A small gear motor lies in a plastic housing and drives a worm. This part ties the motor's front to the housing, so that it can neither turn nor slide. 120,000 are needed a year.

Sizes in mm from the motor's axis, at its front face:

- Motor: 25 across, with a boss 7 across and 2.5 high, and two M3 holes 17 apart on the vertical line.
- Housing slot: to one side of the axis, from 13.4 to 18.4 out. It is 2.1 wide along the axis, narrowing to 1.8 at its floor, and its middle is 0.75 in front of the motor's face. It is open at axis height and toward the axis, and 13 deep.
- Lid: closes the slot at axis height. Over the motor it leaves a half round of radius 12.7.
- Torque: 0.11 N m at most, either way.
- Place: dry, beside greased gears.

The load is small: 0.11 N m at 18 mm is about 6 N. A flat blank is therefore enough, pierced and blanked from 1.5 mm galvanised steel without a bend.

A tab reaches 18 mm to the side and drops into the slot. Its upper edge stays 0.15 mm below axis height, so the lid closes over it and stops it lifting. Its lower edge is 0.5 mm above the slot's floor.

The upper corners have a radius of 8 mm. That keeps the whole top within 12.6 mm of the axis, under the lid's half round. The 7.2 mm bore clears the motor's boss, and two 3.4 mm holes take M3 screws. The other corners are rounded to 1 mm.

CAD program (CadQuery, mm):

```python
"""Motor plate."""

import cadquery as cq

MOTOR_CLEAR = 3.4
MOTOR_HOLES = 17
PLATE_T, PLATE_R, PLATE_HALF, PLATE_TAB, PLATE_BORE = 1.5, 12.5, 8.5, 18, 7.2
PLATE_TOP_R, PLATE_CORNER, PLATE_PLAY = 8, 1, 0.15


def make_motor_plate():
    # The tab lies in the housing's slot and takes the motor's torque.
    outline = [
        (-PLATE_HALF, -PLATE_R),
        (PLATE_TAB, -PLATE_R),
        (PLATE_TAB, -PLATE_PLAY),
        (PLATE_HALF, -PLATE_PLAY),
        (PLATE_HALF, PLATE_R),
        (-PLATE_HALF, PLATE_R),
    ]
    part = cq.Workplane("XY").polyline(outline).close().extrude(PLATE_T)
    part = part.edges("|Z").edges(">Y").fillet(PLATE_TOP_R)
    part = part.edges("|Z").filter(lambda e: e.Center().y < 0).fillet(PLATE_CORNER)

    bore = cq.Workplane("XY").circle(PLATE_BORE / 2).extrude(PLATE_T)
    motor_holes = (
        cq.Workplane("XY")
        .pushPoints([(0, MOTOR_HOLES / 2), (0, -MOTOR_HOLES / 2)])
        .circle(MOTOR_CLEAR / 2)
        .extrude(PLATE_T)
    )
    return part.cut(bore).cut(motor_holes)


result = make_motor_plate()
```
